A mains-powered bench instrument of 4.1 kg needs a base that carries it on four 12 mm rubber pads, 2 mm thick, feeds air to a 50 mm fan and lets leaked salt buffer run out. From the bench below its middle (x across, y rearward, z up), the shell's lower edge sits at z 31: 220 mm wide, y -142 to 143, front bowed to R1100, corners R35, with an inner rebate 3 mm high and 1.4 mm in from the outline, and bosses with 2.8 mm pilots at z 34, (±92, -40) and (±25, 120). Two walls, 2.5 mm thick with inner faces at x ±79, also stand at z 31, on feet with 3.9 mm holes at x ±85.5, y -86 and 44, and air must rise on both sides of them; 1,500 a year.

The base has to meet a fixed rim and eight screw places while staying open to air and leaks. At 1,500 a year, injection moulding forms legs, wells and slots in one shot; PC-ABS V0 is flame retardant, as a mains instrument needs.

The 3 mm floor lies 13 mm above the bench between four corner legs, so air reaches it from every side. It has 26 slots of 44 x 3 mm, and 48 of 14 x 3 mm outside the walls: 26 x 130 + 48 x 40 = 5,300 mm², twice the fan's 50 x 50 mm frame. The slots also drain leaks, and each hollow leg has its own drain hole.

A 2.8 mm lip stands 0.2 mm inside the shell's rebate and locates it. Screw wells rise to z 34 and hide the heads. Bosses and long ribs rise from the floor to z 31 under the two walls. The pads sit in 1.2 mm recesses, which keep them from sliding off sideways.

The part in CadQuery (millimetres):

```python
"""Base."""

from math import hypot, radians, tan
import cadquery as cq

WALL = 3
DRAFT = 1
LEAST_DRAFT = 0.6
PILOT_35 = 2.8
BASE_Z = 31
BOW = 1100
FOOT = (BASE_Z, 110, -142, 143, 35)
BAND = 3
FLOOR_Z, LEG_Z, LEG_X, LEG_Y, LEG_MID, CHAMFER = 13, 0.8, 70.5, 95, 3, 15
SEAT_Z = BASE_Z + 3
PADS, DRAINS = ([(i * x, LEG_MID + j * y) for i in (-1, 1) for j in (-1, 1)] for x, y in ((85, 113), (91, 107.2)))
SHELL_SCREWS = [(-92, -40), (92, -40), (-25, 120), (25, 120)]
SKIN = 2.5
SIDE_X = 79
SIDE_Y = -21
SIDE_FOOT = (6.5, 65)
BAY_FEET = [(i * (SIDE_X + SIDE_FOOT[0]), SIDE_Y + j * SIDE_FOOT[1]) for i in (-1, 1) for j in (-1, 1)]


def prism(width, length, z0, z1, draft=DRAFT):
    """A drafted block, width x length at z0, that narrows toward z1."""
    return cq.Workplane("XY", origin=(0, 0, z0)).rect(width, length).extrude(z1 - z0, taper=draft).val()


def peg(d, z0, z1, draft=DRAFT):
    """A drafted boss or core pin that stands on z0 and is d across at its tip, z1."""
    h, foot, up = abs(z1 - z0), cq.Vector(0, 0, z0), cq.Vector(0, 0, z1 - z0)
    if draft:
        return cq.Solid.makeCone(d / 2 + h * tan(radians(draft)), d / 2, h, foot, up)
    return cq.Solid.makeCylinder(d / 2, h, foot, up)


def bore(d, mouth, end):
    """A cored hole that narrows from its mouth, d across at half its depth."""
    return peg(d - abs(end - mouth) * tan(radians(LEAST_DRAFT)), mouth, end, LEAST_DRAFT)


def at(points, shape):
    """Copies of a shape at several points."""
    return cq.Workplane("XY").pushPoints(points).eachpoint(lambda loc: shape.moved(loc))


def section(row, inset=0, lift=0):
    """A housing outline: bowed front, straight sides and rear, round corners."""
    z, half, front, rear, corner = row
    half, front, rear = half - inset, front + inset, rear - inset
    ends = front + half**2 / (2 * BOW)
    outline = (
        cq.Workplane("XY")
        .moveTo(-half, ends)
        .threePointArc((0, front), (half, ends))
        .lineTo(half, rear)
        .lineTo(-half, rear)
        .close()
        .val()
    )
    return outline.fillet2D(corner - inset, outline.Vertices()).translate(cq.Vector(0, 0, z + lift))


def layer(row, *levels):
    """A solid through outlines of one row at several (inset, lift)."""
    return cq.Workplane(obj=cq.Solid.makeLoft([section(row, *level) for level in levels], True))


def arches(wall=0):
    """The room between the legs, grown by wall."""
    tunnels = []
    for plane, y, half, slope in (("XZ", 0, LEG_X, 0.58), ("YZ", LEG_MID, LEG_Y, 0.75)):
        top, foot = half + wall * (hypot(1, slope) - slope), half + wall * hypot(1, slope) + FLOOR_Z * slope
        tunnels.append(
            cq.Workplane(plane, origin=(0, y, 0))
            .polyline([(-foot, 0), (foot, 0), (top, FLOOR_Z + wall), (-top, FLOOR_Z + wall)])
            .close()
            .extrude(200, both=True)
        )
    return tunnels[0].union(tunnels[1])


room = layer(FOOT, (CHAMFER + 1.7, 4 - BASE_Z), (WALL + 0.6, -BAND), (WALL, BAND)).cut(arches(WALL))

p = (
    layer(FOOT, (CHAMFER, LEG_Z - BASE_Z), (0.1, -BAND), (0, 0))
    .cut(arches())
    .edges()
    .filter(lambda e: LEG_Z + 0.1 <= e.Center().z <= FLOOR_Z + 0.1)
    .fillet(2)
)
p = p.union(layer(FOOT, (1.6, 0), (1.7, 2.8)))  # lip
p = p.cut(room)
floor = FLOOR_Z + WALL

# screw wells
p = p.union(at(SHELL_SCREWS, peg(13, floor, SEAT_Z)))
p = p.cut(at(SHELL_SCREWS, peg(9, FLOOR_Z, SEAT_Z - WALL)))
p = p.cut(at(SHELL_SCREWS, peg(3.9, FLOOR_Z, SEAT_Z, 0)))

# ribs and screw bosses under the two walls
p = p.union(at([(i * (SIDE_X + SKIN / 2), 0) for i in (-1, 1)], prism(2, 182, floor, BASE_Z, draft=LEAST_DRAFT)))
p = p.union(at(BAY_FEET, peg(7.5, floor, BASE_Z)))
p = p.union(at(BAY_FEET, prism(14, 2, floor, BASE_Z, draft=LEAST_DRAFT)))
p = p.cut(at(BAY_FEET, bore(PILOT_35, BASE_Z, floor)))

# air inlets and drains
p = p.cut(cq.Workplane("XY", origin=(0, 0, FLOOR_Z)).rarray(9, 60, 13, 2).slot2D(44, 3, 90).extrude(WALL))
for y, count in ((-64, 5), (3, 12), (70, 7)):  # these feed the air that rises outside the two walls
    p = p.cut(cq.Workplane("XY", origin=(0, y, FLOOR_Z)).rarray(180, 6, 2, count).slot2D(14, 3).extrude(WALL))

p = p.cut(at(PADS, peg(12.4, 0, 2, 0)))
p = p.cut(at(DRAINS, peg(2.5, 0, 4)))

result = p
```
